In a holding brake, springs push this plate against a friction disc, and an electromagnet pulls it off.

Measure from the magnet's pole face. The poles are two rings, 28 to 44 and 62 to 78.4 mm across. Six springs, 6.2 mm across and 61.8 N each, push at radius 35.5, every 60° from 0°. Three steel posts of 7 mm at the same radius, at 30, 150 and 270°, guide the plate and stop it turning; they will be ground to suit its thickness. On the far side the disc rubs on a ring 52 to 63 mm across and passes 4.3 N m to the plate.

The stroke is 0.15 mm new and 0.3 mm worn. A 25 mm shaft turns through the middle, and its hub ends 4.5 mm from the pole face. The housing's bore is 82 mm. It runs dry, at up to 115 °C. We build 10,000 brakes a year, one plate in each.

The plate has to carry flux from one pole ring to the other, so it is mild steel, and flux sets its thickness. Balancing 371 N of springs takes about 0.73 mWb. At the inner pole's edge that crosses π × 44 × 3.8 = 525 mm², at 1.4 T. A 2.5 mm plate would need 2.1 T there and saturate.

It is blanked, then ground flat on both faces, because any bow would eat into a 0.15 mm stroke. At 3.8 mm thick it still clears the hub by 0.4 mm when the disc is worn.

The outside is 79 mm, to cover the outer pole. The 28 mm bore clears the shaft by 1.5 mm. Three notches, open at the rim and 7.3 mm wide, run on the posts with 0.15 mm each side. Each takes 4.3 / 0.0355 / 3 = 40 N.

The part in build123d (millimetres):

```python
"""Armature. z = 0 is its face on the friction disc; with a new disc and the brake on, the magnet's pole face lies at z = 3.95."""

import math
from build123d import *

BRAKE_R = 35.5
SPACER_ANGLES = (30, 150, 270)
ARMATURE_T = 3.8
ARMATURE_D = 79
ARMATURE_BORE = 28
SPACER_D = 7
BRAKE_PLAY = 0.3


def polar(radius, angles):
    return [(radius * math.cos(math.radians(a)), radius * math.sin(math.radians(a))) for a in angles]


SPACERS = BODY_SCREWS = polar(BRAKE_R, SPACER_ANGLES)


def annulus(outside, bore, z=0):
    with BuildSketch(Plane.XY.offset(z)) as ring:
        Circle(outside / 2)
        Circle(bore / 2, mode=Mode.SUBTRACT)
    return ring.sketch


with BuildPart() as armature:
    with BuildSketch() as outline:
        add(annulus(ARMATURE_D, ARMATURE_BORE))
        with PolarLocations(BRAKE_R + SPACER_D, len(SPACERS), SPACER_ANGLES[0]):
            SlotCenterToCenter(2 * SPACER_D, SPACER_D + BRAKE_PLAY, mode=Mode.SUBTRACT)
        fillet([v for v in outline.vertices() if abs(math.hypot(v.X, v.Y) - ARMATURE_D / 2) < 0.001 and abs(v.Y) > 1], 1)
    extrude(amount=ARMATURE_T)

result = armature.part
```
